Please design a stirrer motor's rear cover, which guides cooling air and guards the fan.

Distances run back from the motor's front face:
- Four ribs, 45° off the vertical, stand to a 99 mm circle from 24 to 73 mm.
- Two M4 nuts, left and right at 39 mm, sit behind faces 98 mm apart.
- The support yoke outside ends at 15.5 mm.
- Just in front of the ribs, a 98.6 mm ring fills the gap round the motor. Its windows leave about 850 mm² for air.
- The fan sweeps 93 mm and reaches 105.3 mm; the shaft ends at 107 mm.
- On top, an oil hole at 78.5 mm must stay within reach.
- Underneath, leads pass a grommet for a 6 mm hole at 66 mm. The steel switch box's flanges touch at 42° either side, from 55 to 91 mm.

It passes 0.0043 m³/s of air but no 12 mm finger, lifts the 27 N stirrer, carries the earth and is wiped with 70% ethanol. We need 3,000 a year; press tools must pay.

A round wall with a closed rear is a cup, and drawing makes it without a seam, which earns the tool. I use 1 mm DC01 steel, 101 mm across and 93 mm long. The blank is about 214 mm, and 214 / 100 = 2.1 is too much for one draw, so it takes two. Steel also lets the switch box be spot-welded on. Paint is chosen for the ethanol; earth faces stay bare.

The 99 mm bore sits on the ribs. The front edge stops 17 mm back, 1.5 mm short of the yoke. The floor's inner face is 2 mm behind the shaft's end.

The floor has 42 holes of 8 mm, too small for the finger. They total 2,111 mm², so air enters at 0.0043 / 0.00211 = 2 m/s. Most of it leaves through the front ring's windows. A 29 x 8 mm slot on top adds 218 mm² and leaves the oil hole open, so air leaves at 0.0043 / (0.00085 + 0.00022) = 4 m/s.

Two 4.5 mm holes take M4 screws. One alone would press 27 / (4 x 1) = 6.8 MPa on its hole.

CAD program (CadQuery, mm):

```python
"""Shell. Z = 0 is the outside of its closed rear, 110 mm behind the motor's front face; Z runs forward and Y up.

SHELL_Z, LEAD_Z, VENT_Z and SCREW_Z are places from the motor's front face, negative toward the rear.
"""

import cadquery as cq

SHEET = 1
LEAD_HOLE = 6.2
LEAD_Z = -66
SHELL_D, SHELL_L, SHELL_R, SHELL_Z = 101, 93, 8, -110
VENT_L, VENT_W, VENT_Z = 29, 8, -73
INLET_D, INLET_ROWS = 8, ((37, 20), (26.5, 14), (16, 8))  # radius and count; they keep a fingertip off the fan
SCREW_Z = -39
SCREW_HOLE = 4.5


def shell_pressing():
    return (
        cq.Workplane("XY")
        .circle(SHELL_D / 2)
        .extrude(SHELL_L)
        .faces("<Z")
        .edges()
        .fillet(SHELL_R)
        .faces(">Z")
        .shell(-SHEET)
    )


shell = shell_pressing()
for radius, count in INLET_ROWS:
    inlets = (
        cq.Workplane("XY")
        .polarArray(radius, 0, 360, count)
        .circle(INLET_D / 2)
        .extrude(SHELL_R)
    )
    shell = shell.cut(inlets)

vent = (
    cq.Workplane("XZ", origin=(0, 0, VENT_Z - SHELL_Z))
    .slot2D(VENT_L, VENT_W, 90)
    .extrude(-SHELL_D)
)
lead_hole = (
    cq.Workplane("XZ", origin=(0, 0, LEAD_Z - SHELL_Z))
    .circle(LEAD_HOLE / 2)
    .extrude(SHELL_D)
)
screw_holes = (
    cq.Workplane("YZ", origin=(0, 0, SCREW_Z - SHELL_Z))
    .circle(SCREW_HOLE / 2)
    .extrude(SHELL_D, both=True)
)

result = shell.cut(vent).cut(lead_hole).cut(screw_holes)
```
